This part keeps the two live ends of a 12 kV pole-top fuse apart from each other and from an earthed clamp at its middle. It hangs outdoors in clean air, leaning 20 degrees, in rain and frost. Heights are from its foot.

- Overall length 340 mm.
- Round seats of 65 mm diameter for the metalwork: from the foot region up to 43, from 157 to 183, and from 300 to the top region.
- Clamps squeeze it with 3 kN each at heights 22, 170 and 328.
- A conductor pulls sideways with 250 N at height 364 or -36, held at 170.
- Surface path from each end's metal to the middle clamp: at least 185 mm.
- Nothing may stand further than 50 mm from the axis, as hinge parts pass there.
- No water may stay inside or on it.
- 30,000 a year.

Outdoor insulation that also takes clamp pressure points to glazed porcelain. It is turned from an extruded clay blank and fired, so every shape is round and every edge has a radius.

Five sheds on each side of the waist, 91 mm across at 22.5 mm pitch, stretch the surface path to about 207 mm. Their faces slope 14 degrees so that rain runs off. Between them the core is 61 mm; the three seats stay at 65.

A 30 mm bore runs right through and opens to 34 at the ends, so water drains and the core's wall is an even 15.5 mm for drying and firing. Bending is mild: 250 N x 175 mm on a section modulus of 21,000 mm³ gives about 2 MPa. The clamps matter more, at an estimated 14 MPa, which a squeeze test must confirm.

The part in FreeCAD (millimetres):

```python
"""Insulator."""

import math
import FreeCAD as App
import Part
from FreeCAD import Vector

insulator_l, seat_d, core_d, shed_d, recess_d = 340, 65, 61, 91, 34
sheds, shed_pitch, waist, shed_tip_r, shed_root_r, shed_slope = 5, 22.5, 49, 4, 5, 14
recess_depth, drain_d = 25, 30  # the recesses of both ends are one bore, so that rain runs out
seat_r, mid_z = seat_d / 2, insulator_l / 2


def outline(*corners):
    """A face through corners (x, z, radius)."""
    points = [Vector(x, 0, z) for x, z, r in corners]
    arcs = []
    for i, (x, z, r) in enumerate(corners):
        p = points[i]
        before = (points[i - 1] - p).normalize()
        after = (points[(i + 1) % len(points)] - p).normalize()
        inward = (before + after).normalize()
        half_angle = before.getAngle(after) / 2
        setback = r / math.tan(half_angle)
        middle = p + inward * (r / math.sin(half_angle) - r)
        arcs.append((p + before * setback, middle, p + after * setback))

    edges = []
    for i, (start, middle, end) in enumerate(arcs):
        next_start = arcs[(i + 1) % len(arcs)][0]
        edges.append(Part.Arc(start, middle, end).toShape())
        edges.append(Part.LineSegment(end, next_start).toShape())
    return Part.Face(Part.Wire(edges))


slope = math.tan(math.radians(shed_slope))
apex = shed_d / 2 - shed_tip_r + shed_tip_r / math.sin(math.radians(shed_slope))
half = [(drain_d / 2, recess_depth, 6), (recess_d / 2, 0, 2), (seat_r, 0, 3)]
roots = [seat_r, *[core_d / 2] * (sheds - 1), seat_r]
for i, (under, over) in enumerate(zip(roots, roots[1:])):
    z = mid_z - waist / 2 - (sheds - 1 - i) * shed_pitch
    half += [
        (under, z - (apex - under) * slope, shed_root_r),
        (apex, z, shed_tip_r),
        (over, z + (apex - over) * slope, shed_root_r),
    ]

profile = outline(*half, *[(x, insulator_l - z, r) for x, z, r in reversed(half)])
result = profile.revolve(Vector(0, 0, 0), Vector(0, 0, 1), 360)
Part.show(result)
```
